- Lower tie of a welded stand under a wafer stage. It joins the four legs near the floor and carries the walls on which the electrics hang.
- Datum: centre of the stand. The legs are 150 mm square with corners of radius 12, centred at x ±415, y ±345.
- Four walls, 8 mm thick, stand on its upper face, 115 mm above the floor. Two run along x from -320 to 373, with outer faces at y -213 and 222. Two run across, with outer faces at x ±381, between the legs.
- Load: the electrics, about 40 kg. On the road the locked deck pulls the stand's top sideways with 770 × 9.81 = 7.6 kN.
- It may not stand out past the legs' outer faces.
- Clean room, ISO class 3; hands and cables meet its edges.
- 25 a year.

Without a tie near the floor, a sideways pull at the top could spread the legs' lower ends. The shelf therefore meets each leg on two faces. Its notches have the legs' own corner radius of 12 mm, so the plate lies close all round for welding. Four horns run along the legs to y ±408, where the flat of the leg's face ends.

Between the horns nothing stands on the shelf outside the long walls, so there the plate is cut back to y ±226, still 4 mm outside the rear wall. Compared with straight edges at ±408 this saves 2 × 182 × (380 + 590)/2 × 8 mm³ of steel, or 11 kg. The horns taper into this waist, with a radius of 20 mm at its corners.

S235 welds well to the legs and walls, and 8 mm matches the walls. The blank is laser-cut in one piece. Both rims get a 0.5 mm chamfer for hands and cables, and the shelf is powder coated with the finished weldment.

The model, in CadQuery:

```python
"""Shelf. z = 0 is its underside, 107 mm above the floor."""

import cadquery as cq

EDGE_BREAK = 0.5  # chamfer on all edges of both faces
LEG_X = 415
LEG_Y = 345
LEG_W = 150
LEG_R = 12
BAY_X, BAY_Y = LEG_X - LEG_W / 2, LEG_Y - LEG_W / 2
SHELF_T = 8
SHELF_X = 482
SHELF_Y = 408
SHELF_HORN_X = 295
SHELF_WAIST = (190, 226)


def mirrored(*corners):
    """The corners of one half, and their images across the v axis."""
    return (*corners, *[(-u, v) for u, v in corners[::-1]])


def quartered(*corners):
    """The corners of one quarter, from the u axis to the v axis, and their images."""
    return mirrored(*[(u, -v) for u, v in corners[::-1]], *corners)


def rounded(plate, u, v, r):
    """The plate with its four upright edges at (+-u, +-v) filleted."""
    return (
        plate.edges("|Z")
        .filter(lambda e: abs(abs(e.Center().x) - u) < 0.01 and abs(abs(e.Center().y) - v) < 0.01)
        .fillet(r)
    )


shelf = (
    cq.Workplane("XY")
    .polyline(quartered((SHELF_X, BAY_Y), (BAY_X, BAY_Y), (BAY_X, SHELF_Y), (SHELF_HORN_X, SHELF_Y), SHELF_WAIST))
    .close()
    .extrude(SHELF_T)
)
shelf = rounded(shelf, BAY_X, BAY_Y, LEG_R)
shelf = rounded(shelf, SHELF_HORN_X, SHELF_Y, 10)
shelf = rounded(shelf, *SHELF_WAIST, 20)

result = shelf.faces("<Z or >Z").edges().chamfer(EDGE_BREAK)
```
